The robot's battery pack stands on a flat steel base plate and must not wander. It is 180 x 255 mm, 165 tall, weighs 10.5 kg and has a plastic case. Something else holds it down from above; your piece only locates one spot on its side. Measure from the pack's side face: leave 0.3 mm of play, and use the M5 thread in the plate 18.3 mm out from that face. Allow half a g for a bump, about 50 N, all on one piece. A facilities technician must be able to take one away from above so that the pack can slide out. Six to a robot, 240 a year, indoors.

An L of 2 mm sheet does this: an upright of 45 mm against the pack and a 28 mm foot pointing away from it, so the screw stays reachable from above beside the pack. Both are 28 mm wide. The flat face lies along the pack, which keeps the angle from turning about its single screw.

If 50 N acts at the very top, the upright bends with 50 x 41 = 2,050 N mm just above the bend. The section is 28 x 2²/6 = 18.7 mm³, so the stress is 110 MPa, which 304 carries.

Stainless needs no coating that the pack could rub off as it slides in. The piece is laser-cut with its 5.5 mm hole and bent once, with a 2 mm inside radius.

The model, in CadQuery:

```python
"""Battery angle. x = 0 is the upright's face, 0.3 mm out from the pack's side face; z = 0 is the top of the base plate."""

import cadquery as cq

ANGLE_HOLE = 18
STAINLESS_T = 2
CLEAR = {3: 3.4, 4: 4.5, 5: 5.5, 6: 6.6, 8: 9}  # ISO 273 clearance holes
BEND = 2 * STAINLESS_T  # outside radius; the inside radius is the sheet's thickness

angle = (
    cq.Workplane("XZ")
    .moveTo(0, 45)
    .lineTo(0, BEND)
    .tangentArcPoint((BEND, 0), relative=False)
    .lineTo(28, 0)
    .lineTo(28, STAINLESS_T)
    .lineTo(BEND, STAINLESS_T)
    .tangentArcPoint((STAINLESS_T, BEND), relative=False)
    .lineTo(STAINLESS_T, 45)
    .close()
    .extrude(14, both=True)
)
angle = angle.cut(
    cq.Workplane("XY").center(ANGLE_HOLE, 0).circle(CLEAR[5] / 2).extrude(STAINLESS_T)
)

result = angle
```
